One end of a brush roller runs in a ball bearing, and this plug joins the two. Measure from the roller's end face, outward positive.

The roller is an ABS tube, 20 mm outside. Its bore is 12.4 mm at the mouth and narrows inward by 0.6° a side; the plug is glued in. The bearing is 4 × 9 × 4, sits from 4 to 8 mm out, and has an inner ring 5.6 mm across. A fixed cap holds its outer ring and begins at 3.6 mm, with a rim 18 mm across and 1.6 mm thick. The tunnel round the roller has a radius of 21 mm.

A jammed brush can put 15 N on this end at 1,200 rpm. Expect hair and grit. We need 60,000 a year.

ABS suits the glue joint, because the tube is ABS too. The spigot is 12.34 mm across and 9 mm long and follows the bore's taper, which leaves 0.03 mm a side for glue all the way. It is hollow, with a wall of about 1.8 mm, so that it does not sink in the mould.

A flange, 21 mm across and 2 mm thick, sets the depth and stays 1.6 mm clear of the cap. The shoulder behind the bearing is 5.4 mm across and so touches the inner ring only.

A plain flange would not keep hair out: the 1.6 mm gap would be open all round, and hair that slips in would wind round the shoulder, right against the bearing. So the flange has a collar on its outer face, 21 mm outside and 19 mm inside, that reaches out to 4.6 mm; it overlaps the cap's rim by 1 mm and clears it by 0.5 mm a side.

The journal measures 4.04 mm for a press fit. With 15 N at the bearing's middle, 2 mm from the root, bending is 15 × 2 / 6.2 = 5 MPa, low for ABS even with the 1.8 mm core hole.

The part in OpenSCAD (millimetres):

```openscad
// Idle plug.

$fn = 96;

THIN = 2.0;
DRAFT = 1.0;   // usual draft
SLIGHT = 0.6;  // draft of tall walls and bores
CORE_D = 20;
CORE_BORE = 12.4;
eps = 0.01;

// A round prism, d across at z0.
module peg(d, z0, z1, draft = 0) {
    h = abs(z1 - z0);
    end_d = d - 2 * h * tan(draft);
    translate([0, 0, min(z0, z1)])
        cylinder(h = h, d1 = z1 > z0 ? d : end_d, d2 = z1 > z0 ? end_d : d);
}

// z points out of the roller.
module roller_plug(flange) {
    difference() {
        union() {
            peg(CORE_BORE - 0.06, 0, -9, SLIGHT);
            peg(CORE_D + 1, 0, flange);
        }
        peg(CORE_BORE - 3.6, -9 - eps, 0, DRAFT);
    }
}

difference() {
    union() {
        roller_plug(THIN);

        // seat of a 684 bearing
        peg(5.4, THIN, 4);
        peg(4.04, 4, 8);

        // a collar round the cap's rim, against hair
        difference() {
            peg(CORE_D + 1, THIN, 4.6, SLIGHT);
            peg(19, THIN - eps, 4.6 + eps, -SLIGHT);
        }
    }
    peg(1.8, -eps, 5);
}
```
